Please design the pinion for the motor of a small servo. It is the first gear of the train, and has to stay on the shaft without slipping for the product's life.

Measured from the motor's front face, the plain 1.5 mm shaft ends at 4.0 mm, and the motor's bearing boss takes up the first 1.5. The pinion drives a brass wheel with 49 teeth, module 0.3, 20° pressure angle and profile shift -0.4, on an axis 9.0 mm away. That wheel lies from 2.4 to 3.4 and can rise by 0.2. A fixed plastic hood, open toward the wheel, surrounds the pinion: 5.1 mm across inside, with its roof at 4.4.

The motor stalls at 6.5 mN m and runs free at 11,000 rpm. The gears are greased. Quantity is 200,000 a year.

The centre distance fixes the tooth count: 2 x 9.0 / 0.3 - 49 = 11. Eleven teeth would be undercut at zero shift, and need at least +0.36. I use +0.4, which also balances the wheel's -0.4 and keeps the centres standard. The tips come to 4.14 mm, 0.48 clear of the hood.

The load is small, 6.5 mN m / 1.65 mm = 3.9 N at the teeth, so free-cutting brass C360 is enough. It is turned, reamed and hobbed from bar.

The grip on the shaft needs length more than the teeth do. The pinion is 2.2 long, from 1.8 to 4.0, which clears the boss and overlaps the 1 mm wheel at both ends even when the wheel rises. The bore is reamed to 1.48 for a press fit on the 1.5 shaft, with a 0.3 lead-in at one end. Between bore and tooth root 0.65 mm of brass remains.

CAD program (OpenSCAD, mm):

```openscad
// Motor pinion, drawn upside down: z = 0 is its outer end, 4.0 from the motor's face, and the lead-in at z = 2.2 faces the motor.

$fn = 96;

eps = 0.01;

LEAD_IN = 0.3;
PRESSURE_ANGLE = 20;
MOTOR_PINION = [11, 0.3, 0.4, 0.02];  // teeth, module, shift, thinning
MOTOR_PINION_L = 2.2;
MOTOR_PINION_BORE = 1.48;

function tip_d(gear) = gear[1] * (gear[0] + 2 + 2 * gear[2]);

function polar(r, angle) = r * [cos(angle), sin(angle)];

// Centre of the circle through three points
function arc_centre(a, b, c) =
    let (u = b - a, v = c - a)
    a + [v.y * (u * u) - u.y * (v * v), u.x * (v * v) - v.x * (u * u)] / (2 * cross(u, v));

// Points of the arc from a through b to c, less than half a turn
function three_point_arc(a, b, c, steps = 12) =
    let (
        centre = arc_centre(a, b, c),
        p = a - centre,
        q = c - centre,
        start = atan2(p.y, p.x),
        sweep = atan2(cross(p, q), p * q)
    )
    [for (i = [0:steps]) centre + polar(norm(p), start + sweep * i / steps)];

// Involute teeth, the first on +x.
module gear_outline(gear) {
    // The fillet that the hob leaves in each root is not drawn
    teeth = gear[0];
    mod = gear[1];
    shift = gear[2];
    thinning = gear[3];
    alpha = PRESSURE_ANGLE;
    pitch_r = teeth * mod / 2;
    tip_r = tip_d(gear) / 2;
    base_r = pitch_r * cos(alpha);
    root_r = tip_r - 2.25 * mod;
    tooth_thickness = mod * (PI / 2 + 2 * shift * tan(alpha)) - thinning;

    // Half the angle that a tooth takes up at radius r
    function half(r) =
        let (roll = acos(min(base_r / r, 1)))
        (tooth_thickness / (2 * pitch_r) + tan(alpha) - tan(roll)) * 180 / PI - alpha + roll;

    function flank(r, centre, side) = polar(r, centre + side * half(r));

    start_r = max(base_r, root_r);
    mid_r = (start_r + tip_r) / 2;
    pitch_angle = 360 / teeth;
    tip_half = half(tip_r);
    root_half = half(root_r);
    steps = 8;

    polygon([
        for (i = [0:teeth - 1])
            let (centre = i * pitch_angle)
            each concat(
                three_point_arc(flank(start_r, centre, -1), flank(mid_r, centre, -1), flank(tip_r, centre, -1)),
                [for (k = [1:steps - 1]) polar(tip_r, centre - tip_half + 2 * tip_half * k / steps)],
                three_point_arc(flank(tip_r, centre, 1), flank(mid_r, centre, 1), flank(start_r, centre, 1)),
                [for (k = [0:steps])
                    polar(root_r, centre + root_half + (pitch_angle - 2 * root_half) * k / steps)]
            )
    ]);
}

// The room of a round hole with its lead-in, from its mouth at z = 0 upward.
module bore(d, depth, lead = LEAD_IN) {
    rotate_extrude()
        polygon([
            [0, -eps], [d / 2 + lead, -eps], [d / 2 + lead, 0],
            [d / 2, lead], [d / 2, depth], [0, depth]
        ]);
}

// Lead-in of a press fit; a short one keeps most of its length.
function press_lead(length) = min(LEAD_IN, length / 5);

gear = MOTOR_PINION;
thickness = MOTOR_PINION_L;
bore_d = MOTOR_PINION_BORE;

difference() {
    linear_extrude(height = thickness)
        gear_outline(gear);
    translate([0, 0, thickness])
        rotate([180, 0, 0])
            bore(bore_d, thickness + eps, press_lead(thickness));
}
```
